A robot's two forearms and its tool platform meet on this pivot, which has to pass through two uprights and a row of bearing sleeves, all with 6 mm bores, and clamp them with 4 kN. Taking the seat in the front upright as datum, the far upright's outer face is 54.76 mm away, where an M5 nut 6 mm thick goes on; the front seat lies 1.5 mm deep in an 11 mm recess in light alloy, and a technician tightens the joint from both ends with hand tools. It locates the tool, so play matters; it is splashed in cleaning, and 100 are needed a year.

A stock bolt has too much play, so the shank is ground to 5.99 mm. It is 54.26 mm long and stops 0.5 mm inside the far upright, which lets the nut pull the row tight before it could meet the shoulder.

The thread is M5. Its relief groove of 3.9 mm carries 4,000 / 11.9 = 335 MPa, so I use stainless 420, hardened to about 34 HRC and passivated. The tail of 7.5 mm passes the nut by 1 mm.

The head is 10 mm across and fits the recess. On the alloy seat, whose bore opens to 6.6 mm, it presses with 4,000 / 44 = 90 MPa. A 4 mm hexagon socket, 3 mm deep, takes the key.

It is turned, broached, hardened and then ground. An undercut beneath the head gives the wheel room to run out.

CAD program (build123d, mm):

```python
"""Wrist screw."""

import math
from functools import cache
from build123d import *

PIN_PLAY = 0.01  # off the ground pivot pins: g6
SLOT_PLAY = 0.06  # of a pivot's bushes between ears or uprights, until the nut closes it, which bends an ear with about 100 MPa
LEAD_IN = 0.5
EDGE = 0.3
PITCH = {2: 0.4, 3: 0.5, 4: 0.7, 5: 0.8, 6: 1, 8: 1.25}
DRILL_POINT = 140
WRIST_BEARING, WRIST_SHIM = (8, 16, 5, 18, 1.1), (8.1, 10, 0.5)  # F688-2RS
CAP_THICK = 1
WRIST_PIN_D = 6
PIN_THREAD = 5
PIN_KEY = 4
WRIST_HEAD_D = 10
PIN_HEAD_THICK, PIN_NUT_THICK, PIN_KEY_DEPTH = 5, 6, 3
PIN_SHORT = 0.5  # the shank ends so far inside the far upright; at 4 N m the nut clamps with 4 kN
WRIST_FACE = 19.5
TONGUE_THICK = 21
UPRIGHT_THICK = 6
HEAD_SINK = 1.5
TONGUE_CAP, EAR_CAP = (face + WRIST_BEARING[4] + WRIST_SHIM[2] + CAP_THICK for face in (TONGUE_THICK / 2, WRIST_FACE))
UPRIGHT_GAP = 2 * EAR_CAP + SLOT_PLAY
UPRIGHT_FACE = UPRIGHT_GAP / 2 + UPRIGHT_THICK
WRIST_HEAD = UPRIGHT_FACE - HEAD_SINK  # under the wrist screw's head


def polar(radius, angle):
    return Vector(radius * math.cos(math.radians(angle)), radius * math.sin(math.radians(angle)))


def ring_of(diameter, count, first=0):
    return [polar(diameter / 2, first + 360 * k / count) for k in range(count)]


def half_section(points, plane=Plane.XZ):
    """A face to revolve, from (radius, height) corners; on Plane.XY they are (length, radius)."""
    return plane * Face(Wire.make_polygon([(a, b, 0) for a, b in points]))


def point_length(diameter):
    return diameter / 2 / math.tan(math.radians(DRILL_POINT / 2))


def blind_hole(diameter, depth, drill, drilled, mouth=EDGE):
    """A tapped or reamed hole down from z = 0, with the drilled hole and its point under it."""
    r = diameter / 2
    rim = [(r + mouth, 0), (r, -mouth)] if mouth else [(r, 0)]
    corners = [(0, 0), *rim, (r, -depth), (drill / 2, -depth), (drill / 2, -drilled), (0, -drilled - point_length(drill))]
    return Solid.revolve(half_section(corners), 360, Axis.Z)


def cut(feature, *places):
    with Locations(*places):
        add(feature, mode=Mode.SUBTRACT)


def hexagon(across_flats, start, end, mode=Mode.ADD):
    extrude(Face(Wire.make_polygon([corner + Vector(0, 0, start) for corner in ring_of(across_flats / math.cos(math.pi / 6), 6)])), end - start, dir=(0, 0, 1), mode=mode)


def relief(thread):
    """Diameter and width of the groove in which a thread ends."""
    return round(thread - 1.4 * PITCH[thread], 1), 2 * PITCH[thread]


PIN_UNDERCUT = (0.4, 0.8)  # off the diameter, and wide: where the grinding wheel runs out
PIN_KEY_PILOT, PIN_KEY_DRILLED = PIN_KEY + 0.1, PIN_KEY_DEPTH + 0.8
PIN_TAIL = PIN_NUT_THICK + 1.5
WRIST_SHANK = (WRIST_PIN_D - PIN_PLAY, 0, WRIST_HEAD + UPRIGHT_FACE - PIN_SHORT)


def threaded_shank(diameter, root, shoulder):
    """(radius, z) corners from a shank's root to the end of its thread."""
    groove, width = relief(PIN_THREAD)
    r, neck, length = diameter / 2, (diameter - PIN_UNDERCUT[0]) / 2, abs(shoulder - root)
    end = length + PIN_TAIL
    corners = [(neck, 0), (neck, PIN_UNDERCUT[1]), (r, PIN_UNDERCUT[1]), (r, length - EDGE), (r - EDGE, length), (groove / 2, length), (groove / 2, length + width),
               (PIN_THREAD / 2, length + width), (PIN_THREAD / 2, end - (PIN_THREAD - groove) / 2), (groove / 2, end), (0, end)]
    return [(radius, root + math.copysign(along, shoulder - root)) for radius, along in corners]


@cache
def make_wrist_screw():
    """Origin under its head; the shank points along +z."""
    head, top = WRIST_HEAD_D / 2, -PIN_HEAD_THICK
    with BuildPart() as screw:
        revolve(half_section([(0, top), (head - LEAD_IN, top), (head, top + LEAD_IN), (head, 0), *threaded_shank(*WRIST_SHANK)]), Axis.Z)
        cut(blind_hole(PIN_KEY_PILOT, PIN_KEY_DEPTH, PIN_KEY_PILOT, PIN_KEY_DRILLED, LEAD_IN), Pos(Z=top) * Rot(X=180))
        hexagon(PIN_KEY, top, top + PIN_KEY_DEPTH, Mode.SUBTRACT)
    return screw.part


result = make_wrist_screw()
```
